To turn an industrial arm about its base, a motor pinion drives a gear on the hollow input sleeve of a reducer, and this gear is the piece wanted. The pinion has 20 teeth of module 2.5 at 20°, is 22 mm wide, centred 10 mm above the sleeve's end face and 155 mm from its axis; that face, our datum, is 150 mm across with a 110 mm pilot 8 mm high and six M8 threads on 134 mm, and a 90 mm cable tube passes through the middle. The greased room is 272 mm across with its ceiling 24 mm above the datum, the pinion brings up to 87 N m in either direction, the gear reaches 593 rpm, and 300 are needed each year.

Centre distance and pinion fix the teeth: 2 × 155 / 2.5 − 20 = 104, for a ratio of 5.2.

The pinion's 87 N m on its 25 mm radius is 3,480 N at the teeth. Over a 20 mm face that is about 155 MPa at the root, modest for case-hardened 16MnCr5. The face is 2 mm narrower than the pinion's, so small errors in height do not matter.

The gear is a plain ring with a 110 mm bore, which centres it on the pilot and leaves the cable tube free. Six M8 screws carry 452 N m by friction: 6.7 kN on their circle, against 13.5 kN at only 15 kN a screw. Their heads are sunk 9 mm, because the ceiling is just 4 mm above the gear.

It is turned, drilled, hobbed and hardened to 60 HRC. The bore is ground last, to remove what hardening moved.

CAD program (CadQuery, mm):

```python
"""J1 centre gear."""

import math
import cadquery as cq

CLEARANCE = {8: 9}
COUNTERBORE = {8: 15}

MODULE, TEETH, WIDTH = 2.5, 104, 20
BACKLASH = 0.15
GEAR1_PILOT, LEAD = 110, 0.5
BOLT_PCD, BOLT_COUNT, BOLT_SIZE, BOLT_SINK = 134, 6, 8, 9


def polar(r, angle):
    return r * math.cos(math.radians(angle)), r * math.sin(math.radians(angle))


def toothed(module, teeth):
    """Involute teeth, with a gap on +x."""
    pitch_r = module * teeth / 2
    base, tip, root = pitch_r * math.cos(math.radians(20)), pitch_r + module, pitch_r - 1.25 * module
    middle, step = (root + tip) / 2, 360 / teeth

    def half_gap(r):
        involute = [math.tan(a) - a for a in (math.acos(base / r), math.radians(20))]
        return math.degrees((math.pi * module + 2 * BACKLASH) / (4 * pitch_r) + involute[0] - involute[1])

    profile = cq.Workplane("XY").moveTo(*polar(root, -half_gap(root)))
    for k in range(teeth):
        rise = [polar(r, k * step + half_gap(r)) for r in (root, middle, tip)]
        fall = [polar(r, (k + 1) * step - half_gap(r)) for r in (root, middle, tip)]
        profile = (
            profile.lineTo(*rise[0])
            .threePointArc(rise[1], rise[2])
            .lineTo(*fall[2])
            .threePointArc(fall[1], fall[0])
        )
    return profile.close()


wheel = (
    toothed(MODULE, TEETH)
    .extrude(WIDTH)
    .faces(">Z")
    .workplane(origin=(0, 0, WIDTH))
    .hole(GEAR1_PILOT)
    .polarArray(BOLT_PCD / 2, 0, 360, BOLT_COUNT)
    .cboreHole(CLEARANCE[BOLT_SIZE], COUNTERBORE[BOLT_SIZE], BOLT_SINK)
)

# lead-in of the pilot bore, on the underside
wheel = wheel.faces("<Z").edges(cq.selectors.NearestToPointSelector((0, 0, 0))).chamfer(LEAD)

result = wheel
```
